One of two frames carries a breaker's spring mechanism, with up to about 300 N on each frame when the handle is forced against its stop. In mm, with y to the line end, z up from the case's back and x from the mechanism's centre, its inner face is at x -17 and, level with the pins, a case wall comes as near as -19.3. Pins with 3 mm ends sit at (y, z) = (22, 65), (-13.8, 49), (16.9, 53.7), (-1.5, 46) and (-14.4, 58.7); their outer heads are 0.6 high. A 7 mm trip bar at (-26.5, 62), with fingers 3 thick reaching 8.4 from its axis, is pushed through from the side. A 10 mm crossbar neck turns at (-4, 26) and enters from below, and its 4 mm pin, 13 from that axis, swings up 29° from level and must stop there. The frame stands at z 12 on M3 screws at x -12.8, y -16.5 and 9.2. Yearly need: 60,000.

The wall leaves 2.3 mm for the plate and its pin heads. Sheet of 1.5 mm plus 0.6 mm heads leaves 0.2 mm free. Even if one 3 mm pin took all 300 N, the bearing pressure would be 300 / (3 x 1.5) = 67 MPa, so mild steel DC01 is enough. It is stamped and zinc plated.

Two feet bend inward at a 1 mm inside radius. Their 4.2 mm holes take clinch nuts, so the screws can be driven from behind.

The crossbar's neck enters a 10.6 mm slot that is open at the bottom. The crossbar's pin moves in a window whose upper edge, at z 34.3, stops it at 29°.

The trip bar's 7.2 mm hole has a 3.3 mm slot beside it, reaching 8.7 mm from the axis, so the fingers pass through when the bar is pushed in. With the plate's top edge at z 64 there, only about 0.6 mm of steel would be left at the slot's upper corner. Punching 1.5 mm sheet needs at least 1.5 mm, or the strip tears or bulges into the slot. The edge therefore stands at z 65.5, which leaves about 1.95 mm.

The model, in CadQuery:

```python
"""Left side plate."""

from math import atan2, cos, degrees, dist, radians, sin
import cadquery as cq

SIDES = (-1, 1)
CROSSBAR = (-4, 26)
ARM_PIN = (9, 26)
CRADLE, LEVER, LATCH, TRIP_BAR = (22, 65), (-1.5, 46), (-13.8, 49), (-26.5, 62)
LEAN = 26
THROW = 30
OPEN = 29
PIN_D = 4
TENON_D = 3
STUD_D = 5
SHEET_T = 1.5
FRAME_X = 17
RESET_PIN = (-10.5, 32.5)
EAR_R = 4.2
HEEL = (RESET_PIN[0] - EAR_R, 21), (-6, 10)  # the lever's edge that meets the stop studs
BREAST = (11.2, 15)  # and the place on it that meets the stop pin
NECK_D = 10
TRIP_BAR_D = 7
PADDLE_T = 3
FINGER_R = 8.4
FOOT_X = 8.5
FOOT_Z = 12
FOOT_Y = (-16.5, 9.2)
FOOT_L = 9.6
CLINCH_D = 4.2
FRAME_SCREWS = [(i * 12.8, y) for i in SIDES for y in FOOT_Y]


def polar(start, length, angle):
    return start[0] + length * cos(radians(angle)), start[1] + length * sin(radians(angle))


def heading(start, end):
    return degrees(atan2(end[1] - start[1], end[0] - start[0]))


def turned(point, angle, origin=(0, 0)):
    """Where a point of a piece lies when the piece is turned and set on an origin."""
    return polar(origin, dist((0, 0), point), heading((0, 0), point) + angle)


def seen_from(origin, point):
    return point[0] - origin[0], point[1] - origin[1]


STOP_PIN = turned((BREAST[0] + PIN_D / 2, BREAST[1]), -LEAN, LEVER)
STOP_STUD = turned(polar(polar(HEEL[0], 7.5, heading(*HEEL)), STUD_D / 2, heading(*HEEL) - 90), THROW - LEAN, LEVER)


def outline(*corners, r=0):
    """A polygon of (x, y) or (x, y, radius); r rounds the corners that name no radius."""
    plan = cq.Sketch().polygon([c[:2] for c in (*corners, corners[0])])
    for x, y, radius, *_ in [(*c, r) for c in corners]:
        if radius:
            plan = plan.reset().vertices(cq.selectors.NearestToPointSelector((x, y, 0))).fillet(radius)
    return plan.reset()


def rect(x0, x1, y0, y1, r=0):
    return outline((x0, y0), (x1, y0), (x1, y1), (x0, y1), r=r)


side = -1

x, front, top = side * (FRAME_X + SHEET_T / 2), CRADLE[0] + 4.5, CRADLE[1] + 4.5
(y0, y1), (y2, y3) = [(y - FOOT_L / 2, y + FOOT_L / 2) for y in FOOT_Y]
neck, low, rear = NECK_D / 2 + 0.3, FOOT_Z + 5, TRIP_BAR[0] - 5.9
plan = outline((y0, 0, 0), (y1, 0, 0), (y1, low), (CROSSBAR[0] - neck, low), (CROSSBAR[0] - neck, CROSSBAR[1] + neck, 5),
               (CROSSBAR[0] + neck, CROSSBAR[1] + neck, 5), (CROSSBAR[0] + neck, low), (y2, low), (y2, 0, 0), (y3, 0, 0), (y3, low), (17, 22, 4),
               (17, 42, 4), (front, 59, 4), (front, top, 4), (17, top, 4), (10, 61, 4), (-7, 61, 4), (-11, 65.5, 4), (-18, 65.5, 2), (-22, 68, 5),  # 65.5 leaves a web over the keyway that can be punched
               (rear, 68, 5), (rear, 57, 4), (y0, 46, 4), r=1)
pin = turned(seen_from(CROSSBAR, ARM_PIN), OPEN, CROSSBAR)  # the coupling pin stops against the window's upper edge
window = rect(pin[0] - 2.5, ARM_PIN[0] + 2.5, ARM_PIN[1] - 3, pin[1] + PIN_D / 2, 1.5)
# The slot beside a bore through which the trip bar's fingers pass as it is pushed in.
keyway = rect(TRIP_BAR[0], TRIP_BAR[0] + FINGER_R + 0.3,
              TRIP_BAR[1] - PADDLE_T / 2 - 0.15, TRIP_BAR[1] + PADDLE_T / 2 + 0.15, 0.6)

# the bent sheet, seen along y
outer, inner = x + side * SHEET_T / 2, x - side * SHEET_T / 2
section = outline((side * FOOT_X, FOOT_Z), (outer, FOOT_Z, 1 + SHEET_T), (outer, top + 1),
                  (inner, top + 1), (inner, FOOT_Z + SHEET_T, 1), (side * FOOT_X, FOOT_Z + SHEET_T))
sheet = cq.Workplane("XZ").placeSketch(section).extrude(40, both=True)

# its outline and openings, seen from the side
blank = cq.Workplane("YZ").placeSketch(plan).extrude(20, both=True)
tenon_holes = (
    cq.Workplane("YZ")
    .pushPoints([CRADLE, LATCH, STOP_PIN, LEVER, STOP_STUD])
    .circle(TENON_D / 2)
    .extrude(20, both=True)
)
trip_bar_hole = cq.Workplane("YZ").center(*TRIP_BAR).circle((TRIP_BAR_D + 0.2) / 2).extrude(20, both=True)
keyway_slot = cq.Workplane("YZ").placeSketch(keyway).extrude(20, both=True)
window_hole = cq.Workplane("YZ").placeSketch(window).extrude(20, both=True)

# for M3 clinch nuts
clinch_holes = (
    cq.Workplane("XY", origin=(0, 0, FOOT_Z))
    .pushPoints(FRAME_SCREWS)
    .circle(CLINCH_D / 2)
    .extrude(SHEET_T)
)

frame = (
    sheet.intersect(blank)
    .cut(tenon_holes)
    .cut(trip_bar_hole)
    .cut(keyway_slot)
    .cut(window_hole)
    .cut(clinch_holes)
)

result = frame
```
